A robot's ball pan tips sideways by 71 degrees to pour golf balls into a pit. This part closes the pouring end when the pan is level, and leads the balls out when it is tipped.

- The pan is folded from 1.2 mm steel and is 447.6 mm wide inside. Its lower corners are rounded inside by the folds.
- At this end, the walls' edges slope outward from the floor, 100 mm out and 147 mm up. The part closes the opening between them and is joined to floor and walls.
- Balls of 42.67 mm, up to 55 kg in all, roll over it at each emptying. They must not catch, or run back underneath.
- The outer edge is within reach of hands.
- Rain and wet grass; 30 a year.

The walls' edges set the slope at 56 degrees to the floor. With the pan at 71 degrees, the chute then falls outward by 15 degrees, and balls roll off by themselves.

One sheet does the job: 178 mm up the slope and 446.6 mm wide, to fit between the walls. A sheet exactly as wide as the gap, 447.6 mm, would leave nothing for the tolerance of the pan's folds; this one leaves 0.5 mm on each side for the weld to fill. It is 1.2 mm S235, like the pan, so the seams weld evenly.

The free top edge is long and would flap. A 16 mm lip, folded outward, stiffens it. The lip is level when the pan is down and points steeply downward when it is tipped, so balls and water drop clear.

The two lower corners are cut off by 2.5 mm to pass the pan's rounded folds.

The sheet is laser-cut, its edges are broken by 0.3 mm for the sake of hands, and it is folded once and painted with the pan. The lip's two outer corners stick out past the walls, where square ones could gash a hand in spite of their broken edges. They are rounded to a radius of 5 mm.

The part in build123d (millimetres):

```python
"""Chute, drawn with its slope lying flat: x runs up the slope from the pan's floor, y across the pan, and z out of the face that the balls roll on."""

import math
from collections import Counter
from build123d import *

EDGE_BREAK, BROKEN_HOLE = 0.3, 12  # on cut edges, open tube ends and holes that a finger enters; small pieces are tumbled instead
PAN_REAR = -1000
PAN_FRONT = -550
PAN_LOW = 192
PAN_T = 1.2
PAN_TOP = 340
CHUTE_OUT = 100
LIP = 16
LIP_CORNER = 5  # the lip's corners stick out past the walls, within reach of hands
CHUTE_GAP = 0.5  # on each side, for the tolerance of the pan's folds; the weld fills it


def sin(angle):
    return math.sin(math.radians(angle))


def cos(angle):
    return math.cos(math.radians(angle))


PAN_W = PAN_FRONT - PAN_REAR
CHUTE_SLOPE = math.degrees(math.atan2(PAN_TOP - PAN_LOW - PAN_T, CHUTE_OUT))


def outline(corners):
    """A polygon; a third number rounds that corner."""
    with BuildSketch() as sketch:
        Polygon(*[corner[:2] for corner in corners], align=None)
        for x, y, *radius in corners:
            if radius:
                fillet(sketch.vertices().sort_by_distance((x, y, 0))[0], radius[0])
    return sketch.sketch


def bent(path, thickness, radius, width):
    """A bent strip centred on y = 0: path is one of its faces in (x, z), and the metal lies to the left of it."""
    heading = [math.degrees(math.atan2(b[1] - a[1], b[0] - a[0])) for a, b in zip(path, path[1:])]
    near, far = [], []
    for (x, z), before, after in zip(path, heading[:1] + heading, heading + heading[-1:]):
        turn = (after - before + 180) % 360 - 180
        reach = thickness / cos(turn / 2)
        radii = () if abs(turn) < 0.01 else (radius + thickness, radius) if turn > 0 else (radius, radius + thickness)
        near.append((x, z, *radii[:1]))
        far.append((x - reach * sin(before + turn / 2), z + reach * cos(before + turn / 2), *radii[1:]))
    with BuildPart() as part:
        with BuildSketch(Plane.XZ):
            add(outline(near + far[::-1]))
        extrude(amount=width / 2, both=True)
    return part.part


def deburred(piece, thickness, edge_break):
    """Sheet with its outline, windows and large holes chamfered on both faces. Small holes stay square, for clinch nuts and screws; without a break it is the piece as cut."""
    if not edge_break:
        return piece
    with BuildPart() as part:
        add(piece)
        flats = part.faces().filter_by(GeomType.PLANE).filter_by(lambda face: 2 * face.area > thickness * face.outer_wire().length)
        bends = part.faces().filter_by(GeomType.CYLINDER).filter_by(lambda face: any(edge.length > 2 * thickness for edge in face.edges().filter_by(GeomType.LINE)))
        edges = Counter(edge for face in flats + bends for edge in face.edges())
        chamfer([edge for edge, faces in edges.items() if faces == 1 and not (edge.is_closed and 2 * edge.radius < BROKEN_HOLE)], edge_break)
    return part.part


edge_break = EDGE_BREAK

length = math.hypot(CHUTE_OUT, PAN_TOP - PAN_LOW - PAN_T)
with BuildPart() as chute:
    add(bent([(0, 0), (length, 0), (length + LIP * cos(CHUTE_SLOPE), -LIP * sin(CHUTE_SLOPE))], PAN_T, PAN_T, PAN_W - 2 * PAN_T - 2 * CHUTE_GAP))
    chamfer(chute.edges().filter_by(Axis.Z).group_by(Axis.X)[0], 2.5)  # clears the pan's bends
    fillet(chute.faces().sort_by(Axis.X)[-1].edges().filter_by(lambda edge: edge.length < 2 * PAN_T), LIP_CORNER)  # at the lip's free edge

result = deburred(chute.part, PAN_T, edge_break)
```
